Each of a drone motor's three leads ends in a crimped M6 ring lug, and a flexible cover has to insulate the crimp and keep spray out of it. From the end of the crimp barrel nearest the lead, the barrel is 6.8 mm in diameter and 9 mm long toward the lug's palm; on the other side runs the lead, 6 mm over a soft jacket. The studs stand 20 mm apart, and up to 150 A warms the lead. The cover is threaded on before crimping and pushed over the barrel by hand afterwards; 120,000 a year.

Silicone suits a warm lead and stretches enough to go over the barrel by hand. A split mould round a core pin makes it, and the pin forms the stepped bore.

The bore is 5.4 mm over the lead, a tenth under the jacket, for 20 mm of length. It then opens to 6.4 mm for 8 mm, which grips the 6.8 mm barrel and leaves its last millimetre free beside the palm. The step between the two bores stops against the barrel's end, so the fitter feels when the boot is home.

Outside it is 15 mm at the widest, which leaves 5 mm between neighbours. Two raised bands round the body give the fingers something to push on. The neck thins to 1.7 mm of wall at the lead end, so it bends with the lead. Two smaller lips ring the lug end.

The part in CadQuery (millimetres):

```python
"""Boot. Its lead end is at z = 0; the lug's barrel begins at z = 20 and runs up from there."""

import cadquery as cq

LEAD_D = 6
GRIP_D = 0.9 * LEAD_D  # the boot squeezes the lead by a tenth
BOOT_D = 15
BOOT_NECK_D = 9.4
BOOT_PLUG_D = 12
BOOT_L = 28
LUG_TUBE = 6.8
LUG_BARREL = 9


def profile(points):
    """A half section on the XZ plane from (radius, height) or (radius, height, fillet)."""
    section = cq.Sketch().polygon([p[:2] for p in points + points[:1]])
    for p in points:
        if len(p) == 3:
            corner = cq.selectors.NearestToPointSelector((p[0], p[1], 0))
            section = section.reset().vertices(corner).fillet(p[2])
    return section.reset()


def boot_outside():
    neck, body, plug = BOOT_NECK_D / 2, BOOT_D / 2, BOOT_PLUG_D / 2
    return [(neck - 0.3, 0), (neck, 3.5, 2), (body - 0.6, 6.5, 1.5), (body - 0.6, 9), (body, 10, 0.8), (body, 11.5, 0.8), (body - 0.6, 12.5), (body - 0.6, 14.5),
            (body, 15.5, 0.8), (body, 17.5, 0.8), (plug - 0.5, 18.5), (plug - 0.5, 20), (plug + 0.4, 21.2, 0.5), (plug - 0.5, 22.4), (plug - 0.5, 23.6),
            (plug + 0.4, 24.8, 0.5), (plug - 0.5, 26), (plug - 0.8, BOOT_L)]


def boot_inside():
    """It grips the lead, and the barrel of the lug at its far end."""
    barrel = LUG_TUBE / 2 - 0.2
    return [(barrel, BOOT_L), (barrel, BOOT_L - LUG_BARREL + 1), (GRIP_D / 2, BOOT_L - LUG_BARREL + 1), (GRIP_D / 2, 0)]


boot = (
    cq.Workplane("XZ")
    .placeSketch(profile(boot_outside() + boot_inside()))
    .revolve(360, (0, 0, 0), (0, 1, 0))
)

result = boot
```
